This is the small piece on a drone's canopy that a toggle latch pulls on. The latch's wire loop is 1.8 mm thick and 11.4 mm wide inside. When shut, the wire lies 7 mm below the canopy's rim, just outside the skirt, and pulls with 25 N inwards and 35° downwards. The piece is held flat on the nearly upright skirt by one M3 screw, 16 mm above the wire. The shells vary, so the crew must be able to set the latch's pull from outside by a millimetre or so either way. It lives outdoors and gets wet. We need 200 a year.

The wire needs a hook, and the screw needs a flat tab above it, so one bent strip does both jobs. It is laser-cut from 1.2 mm stainless 304, which stands the rain, and bent once.

The strip is 8 mm wide, so it passes inside the loop with 1.7 mm at each side. The bend's inside radius is 1.2 mm, and the 0.9 mm radius wire settles into it. The hook hangs below the rim, so it bends there: (20.5 N × 7.1 mm + 14.3 N × 1.8 mm) / 1.92 mm³ = 89 MPa, against a yield of about 205.

The screw passes through an upright slot, 3.4 by 6.4 mm. That gives 1.7 mm of adjustment up or down. The top corners are rounded to 2 mm.

The model, in FreeCAD:

```python
"""Canopy catch."""

import math

import FreeCAD as App
import Part
from FreeCAD import Vector

CLEAR = {3: 3.4, 4: 4.5}  # clearance holes for M3 and M4
CATCH_T, CATCH_W, CATCH_R, CATCH_HOOK, CATCH_SCREW, CATCH_L = 1.2, 8, 1.2, 3.5, 16, 22
CATCH_SLOT = 6.4

outer = CATCH_R + CATCH_T


def pt(x, z):
    return Vector(x, -CATCH_W / 2, z)


# J-shaped profile, both bends centred on the origin
c = math.sqrt(0.5)
profile = Part.Wire([edge.toShape() for edge in (
    Part.LineSegment(pt(-outer, CATCH_L), pt(-outer, 0)),
    Part.Arc(pt(-outer, 0), pt(-outer * c, -outer * c), pt(0, -outer)),
    Part.LineSegment(pt(0, -outer), pt(CATCH_HOOK, -outer)),
    Part.LineSegment(pt(CATCH_HOOK, -outer), pt(CATCH_HOOK, -CATCH_R)),
    Part.LineSegment(pt(CATCH_HOOK, -CATCH_R), pt(0, -CATCH_R)),
    Part.Arc(pt(0, -CATCH_R), pt(-CATCH_R * c, -CATCH_R * c), pt(-CATCH_R, 0)),
    Part.LineSegment(pt(-CATCH_R, 0), pt(-CATCH_R, CATCH_L)),
    Part.LineSegment(pt(-CATCH_R, CATCH_L), pt(-outer, CATCH_L)),
)])
catch = Part.Face(profile).extrude(Vector(0, CATCH_W, 0))

# round the two top corners
corners = [e for e in catch.Edges
           if abs(e.CenterOfMass.z - CATCH_L) < 1e-4
           and abs(abs(e.CenterOfMass.y) - CATCH_W / 2) < 1e-4]
catch = catch.makeFillet(CATCH_W / 4, corners)

# upright screw slot
r = CLEAR[3] / 2
low = CATCH_SCREW - CATCH_SLOT / 2 + r
high = CATCH_SCREW + CATCH_SLOT / 2 - r
slot = Part.Wire([edge.toShape() for edge in (
    Part.LineSegment(Vector(0, r, low), Vector(0, r, high)),
    Part.Arc(Vector(0, r, high), Vector(0, 0, high + r), Vector(0, -r, high)),
    Part.LineSegment(Vector(0, -r, high), Vector(0, -r, low)),
    Part.Arc(Vector(0, -r, low), Vector(0, 0, low - r), Vector(0, r, low)),
)])
catch = catch.cut(Part.Face(slot).extrude(Vector(-outer, 0, 0)))

result = catch
Part.show(result)
```
